At the end of a robot's forearm, this housing holds the bending wrist and the two motors that drive it. Datum: the wrist's bending axis where it crosses the forearm's; x forward, y left, z up (mm).
- Forearm tube: face at x −230, bore 80 × 4, four tapped M5 at 101 wide × 44 high, 6 dowel hole at y 50.
- Wrist: 64 wide, swings ±135°; its nose is 67 across and reaches 80 out. Two ears at the nose's root, 28 wide and 94 high over both, reach 49 out.
- Left: gear ring with its face at y 34, pilot 44, twelve M3 on a 54 circle. The same screws hold a bearing holder, whose 61 flange seats at y 37.5 and whose spigot centres the ring. Right: bearing 40 × 52 × 7, outer face at y −42.
- Motors: 40 square, 94 long, crosswise at x −130. One at z 21 drives on the left, one at z −21 on the right; plates at 30 from the middle, belts from 43 to 50.
- Two air tubes leave through the top.
- Loads: 74 N m twist, 60 N m bending at the rear.
- Runs up to 30 K above room temperature.

Two 40 mm motors, one above the other, need 82 mm of height, so the room inside is 92 high. They go in from the sides, which leaves both flanks open. Twist must then pass through roof and floor. I keep the roof closed except for two 12 mm slots for the air tubes.

A sand casting in A356 gives this room, the lugs for the motor plates and the wrist's fork in one piece. Milling brings the sides to 84 mm and the fork's gap to 68 at its two 64 mm bosses, where the wrist has 2 mm on either side. Beyond them the cast faces stay 70 apart, so the cheeks are 7 mm thick and the 67 mm nose has 1.5 mm on either side. The right boss is 8 mm thick; the left one is recessed to 3.5 mm where the gear ring is screwed on. The fork's root is hollowed for the nose at both ends of its swing.

The right cheek just holds the 7 mm bearing. At 30 K, the aluminium seat grows 52 × 11 × 10⁻⁶ × 30 = 0.017 mm more than the steel ring, which is more than its 0.01 mm press fit. Two M4 threads beside the seat therefore take screws with washers that lap the ring.

The model, in CadQuery:

```python
"""Forearm head. The wrist's bending axis lies at x = FORE, so x is 650 more here than in the brief; y and z are the same.
J5 is the joint that bends the wrist, and J6 the one that turns the tool."""

from math import atan2, cos, degrees, hypot, radians, sin
import cadquery as cq

FORE = 650
STOCK = 2  # on cast faces that are machined
LEAD_IN = 0.5  # chamfer of seats, spigots and shaft ends
PLAY = 0.04
GRIP = 0.01
THIN_CORD = 1  # of the O-rings, which are squeezed by a fifth
PITCH = {2.5: 0.45, 3: 0.5, 4: 0.7}
CLEARANCE = {3: 3.4, 5: 5.5}

SIZE_17 = {"inner": 62, "inner_pcd": 54, "inner_count": 12, "pilot": 44}
BEARINGS = {"6808": (40, 52, 7)}  # bore, outside, width
EXTENSION_FRONT = 420
FOREARM_PILOT = 80
FRONT_BOLTS = (101, 44)
FRONT_DOWEL = (50, 0)
FLANGE_HALF, FLANGE_TOP, FLANGE_LOW, FLANGE_R = 59, 54, -58, 36  # half width, top, bottom, corner radius
HEAD_FLANGE, HEAD_HALF, HEAD_TOP, HEAD_STEP, WRIST_R, FORK_GAP = 442, 42, 52, 545, 46, 34
SLOT = [(556, 52), (577, 12)]  # the fork's root, from the top to the middle
HEAD_LID, HEAD_LID_X, AIR_AT, HUMP_X, HUMP_R = (66, 76), 509, [(512, 26), (521, -26)], 472, 36
WRIST_MOTOR = (520, 21)
WRIST_PLATE = 30
WRIST_EAR = 27
J5_SEAT = 37.5
RETAINER_PCD, RETAINER_TURN, RETAINER_SCREW = 61, 120, 4  # two screws beside the belt, whose washers lap the outer ring of J5's support bearing
BUNDLE = {"forearm": 17}  # round the lines that each link's clip holds
CLIP_BAND = 1
CLIP_EAR = 5
WRIST_CLIP_AT = 453


def circle_of(centre, pcd, count, start=0):
    turns = [radians(start + 360 * k / count) for k in range(count)]
    return [(centre[0] + pcd / 2 * cos(a), centre[1] + pcd / 2 * sin(a)) for a in turns]


def loop_r(link):
    """The outside of the clip that holds the harness on a link."""
    return BUNDLE[link] / 2 + CLIP_BAND


def clip_reach(link):
    """From the clip's screw to the middle of its loop."""
    return loop_r(link) + CLIP_EAR


def slab(plane, wide, high, low, top, r=0, at=(0, 0)):
    """A rectangle, rounded or not, extruded along a plane's normal."""
    body = cq.Workplane(plane).workplane(offset=low).pushPoints([at]).rect(wide, high).extrude(top - low)
    return body.edges(cq.selectors.ParallelDirSelector(plane.zDir)).fillet(r) if r else body


def posts(plane, points, d, low, high):
    """Round bosses or holes along a plane's normal."""
    return cq.Workplane(plane).workplane(offset=low).pushPoints(points).circle(d / 2).extrude(high - low)


def drilled(plane, points, d, depth, above=0.1):
    return posts(plane, points, d, -depth, above)


def core_size(m):
    return round((m - PITCH[m]) * 20 + 0.01) / 20


def tapped(plane, points, m, depth):
    """The drill passes the tap by two pitches."""
    return drilled(plane, points, m, depth).union(drilled(plane, points, core_size(m), depth + 2 * PITCH[m], 0))


def seated(plane, at, d, depth, lead=LEAD_IN):
    """A finely bored seat with its lead-in."""
    cone = cq.Solid.makeCone(d / 2, d / 2 + lead + 0.1, lead + 0.1, plane.toWorldCoords((*at, -lead)), plane.zDir)
    return drilled(plane, [at], d, depth).union(cq.Workplane(obj=cone))


def hump(r, end_r, x, length):
    """A cone that narrows toward the rear."""
    return cq.Workplane(obj=cq.Solid.makeCone(r, end_r, length, cq.Vector(x, 0, HEAD_TOP - 20), cq.Vector(-1, 0, 0)))


def head_side(side, y):
    """A side of the head: x forward; y points down on the left and up on the right."""
    return cq.Plane((0, side * y, 0), (1, 0, 0), (0, side, 0))


def wrist_motor(side):
    """The J5 motor lies above with its pulley on the left, the J6 motor below with its pulley on the right."""
    return cq.Plane((WRIST_MOTOR[0], side * WRIST_PLATE, side * WRIST_MOTOR[1]), (1, 0, 0), (0, side, 0))


ACROSS = cq.Plane.named("XZ")  # for side outlines: x forward, y up, z to the robot's right
FORWARD = cq.Plane.named("YZ")
SMALL_EARS = [(WRIST_EAR, 0), (-WRIST_EAR, 0)]
HEAD_ROOF = cq.Plane((HEAD_LID_X, 0, HEAD_TOP + 1), (1, 0, 0), (0, 0, 1))
HEAD_BOLT_SEAT = HEAD_FLANGE - 5
HEAD_SPIGOT = cq.Plane((EXTENSION_FRONT - 3, 0, 0), (0, 1, 0), (-1, 0, 0))
HEAD_REAR = cq.Plane((EXTENSION_FRONT, 0, 0), (0, 1, 0), (-1, 0, 0))
WRIST_CLIP = cq.Plane((WRIST_CLIP_AT, -loop_r("forearm"), -clip_reach("forearm")), (1, 0, 0), (0, 1, 0))  # on a post behind the motors, in reach through the left side
HUMP_FACE, HUMP_SCREWS = cq.Plane((HUMP_X, 0, HEAD_TOP - 20), (0, 1, 0), (1, 0, 0)), [(12, 27), (-12, 27)]
HEAD_SCREWS = [(x, v * side) for x, v in ((451, 44), (568, 43), (FORE, 41)) for side in (1, -1)] + [(FORE + 41, 0)]
HEAD_LID_SCREWS = [(u, v) for u in (-28, 28) for v in (-32, 32)]
AIR_BENDS, AIR_SLOT = [(489, 13), (489, -13)], 12  # where the tubes turn down behind the J5 motor, and their slots in the roof


def fork_root(back, reach, half):
    (x0, z0), (x1, z1) = SLOT
    points = [(x0 - back - 8, z0 + 15), (x1 - back, z1), (x1 - back, -z1), (x0 - back - 8, -z0 - 15), (reach, -z0 - 15), (reach, z0 + 15)]
    return cq.Workplane("XZ").workplane(offset=-half).polyline(points).close().extrude(2 * half).edges("|Y").fillet(14)


def head_skin():
    rear = HEAD_FLANGE - 4
    skin = (
        cq.Workplane("XZ").workplane(offset=-HEAD_HALF - STOCK)
        .moveTo(FORE, WRIST_R)
        .lineTo(HEAD_STEP, HEAD_TOP)
        .lineTo(rear, HEAD_TOP)
        .lineTo(rear, -HEAD_TOP)
        .lineTo(HEAD_STEP, -HEAD_TOP)
        .lineTo(FORE, -WRIST_R)
        .threePointArc((FORE + WRIST_R, 0), (FORE, WRIST_R))
        .close()
        .extrude(2 * (HEAD_HALF + STOCK))
        .cut(fork_root(0, 720, FORK_GAP + 1))
    )
    for side in (1, -1):
        skin = skin.union(posts(head_side(side, 0), [(FORE, 0)], SIZE_17["inner"] + 2, FORK_GAP - 1.5, FORK_GAP + 2))
    return (
        skin
        .union(slab(FORWARD, 2 * FLANGE_HALF, FLANGE_TOP - FLANGE_LOW, EXTENSION_FRONT - STOCK, HEAD_FLANGE, FLANGE_R, (0, (FLANGE_TOP + FLANGE_LOW) / 2)))
        .union(posts(FORWARD, [(0, 0)], FOREARM_PILOT + 2 * STOCK, EXTENSION_FRONT - 3 - STOCK, EXTENSION_FRONT))
        .union(hump(HUMP_R, 21, HUMP_X, HUMP_X - 430))  # the hump behind the connector mount
        .union(slab(HEAD_ROOF, *HEAD_LID, -3, STOCK, 5))
    )


def head_room():
    room = (
        slab(ACROSS, 130, 92, -HEAD_HALF - 20, HEAD_HALF + 20, 6, (522, 0))
        .union(slab(ACROSS, 34, 86, -36, 36, 6, (446, 0)))
        .cut(fork_root(6, 720, 80))
    )
    for side in (1, -1):  # two lugs for each motor plate
        room = room.cut(slab(wrist_motor(side), 11, 44, -7, STOCK, 5, (-WRIST_EAR - 1, -15)))
        room = room.cut(slab(wrist_motor(side), 34, 11, -7, STOCK, 5, (WRIST_EAR + 13, 0)))
    return (
        room
        .union(posts(FORWARD, [(0, 0)], FOREARM_PILOT - 14, EXTENSION_FRONT - 24, 440))
        .union(hump(HUMP_R - 8, 18, HUMP_X - 8, 28))
        .union(slab(ACROSS, 30, 40, -HEAD_HALF - 20, 0, 7, (WRIST_CLIP_AT + 8, -14)))
        .cut(slab(WRIST_CLIP, 10, 40, -12, -2, 4.9, (0, 15)))
        .cut(posts(WRIST_CLIP, [(0, 0)], 10, -12, STOCK))
    )


def air_slot(port, bend):
    dx, dy = port[0] - bend[0], port[1] - bend[1]
    middle = ((port[0] + bend[0]) / 2 - HEAD_LID_X, (port[1] + bend[1]) / 2)
    return (
        cq.Workplane(HEAD_ROOF).workplane(offset=-7.5)
        .pushPoints([middle])
        .slot2D(hypot(dx, dy) + AIR_SLOT, AIR_SLOT, degrees(atan2(dy, dx)))
        .extrude(7.6)
    )


piece = head_skin().cut(head_room())

# rear flange and spigot
front_bolts = [(u * FRONT_BOLTS[0] / 2, v * FRONT_BOLTS[1] / 2) for u in (1, -1) for v in (1, -1)]
spigot_ring = (
    cq.Workplane(HEAD_SPIGOT).workplane(offset=-3)
    .circle(75)
    .circle((FOREARM_PILOT - 3 * PLAY) / 2)
    .extrude(3.1)
)
piece = (
    piece
    .cut(slab(HEAD_SPIGOT, 90, 90, 0, STOCK + 1))
    .cut(spigot_ring)
    .cut(drilled(HEAD_REAR, front_bolts, CLEARANCE[5], HEAD_FLANGE - EXTENSION_FRONT + 1))
    .cut(drilled(HEAD_REAR, [FRONT_DOWEL], 6, 8))
)

# roof, fork and hump
piece = piece.cut(slab(HEAD_ROOF, HEAD_LID[0] + 6, HEAD_LID[1] + 12, 0, STOCK + 1))
for port, bend in zip(AIR_AT, AIR_BENDS):
    piece = piece.cut(air_slot(port, bend))
piece = (
    piece
    .cut(tapped(HEAD_ROOF, HEAD_LID_SCREWS, 3, 8.2))
    .cut(slab(cq.Plane((FORE, 0, 34), (1, 0, 0), (0, 0, 1)), 110, 2 * FORK_GAP, -68, 1, 11))
    .cut(tapped(HUMP_FACE, HUMP_SCREWS, 2.5, 5.5))
)

# both sides
for side in (1, -1):
    face = head_side(side, HEAD_HALF)
    for v in (1, -1):  # notches for the heads of the flange's screws
        at = (HEAD_BOLT_SEAT + 4.5, v * FRONT_BOLTS[1] / 2)
        piece = piece.cut(slab(head_side(side, FLANGE_HALF), 9, 13, -(FLANGE_HALF - FRONT_BOLTS[0] / 2 + 5), 0.5, 2, at))
    piece = (
        piece
        .cut(slab(face, 270, 130, 0, STOCK + 1, at=(HEAD_FLANGE + 135, 0)))
        .cut(slab(wrist_motor(side), 70, 46, 0, STOCK + 1, 6))
        .cut(tapped(wrist_motor(side), SMALL_EARS, 3, 8))
        .cut(tapped(face, HEAD_SCREWS, 3, 8.5))
    )

# J5's reducer on the left, the harness clip, and J5's support bearing on the right
left, right, seat = head_side(1, HEAD_HALF), head_side(-1, HEAD_HALF), head_side(1, J5_SEAT)
inner_circle = circle_of((FORE, 0), SIZE_17["inner_pcd"], SIZE_17["inner_count"], 180 / SIZE_17["inner_count"])
retainers = circle_of((FORE, 0), RETAINER_PCD, 2, RETAINER_TURN)  # opposite each other round the support bearing
_, outside, wide = BEARINGS["6808"]
piece = (
    piece
    .cut(drilled(left, [(FORE, 0)], SIZE_17["inner"], HEAD_HALF - J5_SEAT, STOCK + 1))
    # the lead-in is the three-cornered gland of an O-ring, between the spigot and its flange
    .cut(seated(seat, (FORE, 0), SIZE_17["pilot"], J5_SEAT - FORK_GAP + 3, 1.4 * THIN_CORD))
    .cut(drilled(seat, inner_circle, CLEARANCE[3], 6))
    .cut(drilled(WRIST_CLIP, [(0, 0)], 12, 0, STOCK + 1))
    .cut(tapped(WRIST_CLIP, [(0, 0)], 4, 10))
    .cut(drilled(right, [(FORE, 0)], 49, 11, STOCK + 1))
    .cut(seated(right, (FORE, 0), outside - GRIP, wide))
    .cut(tapped(right, retainers, RETAINER_SCREW, 11.5))
)

result = piece
```
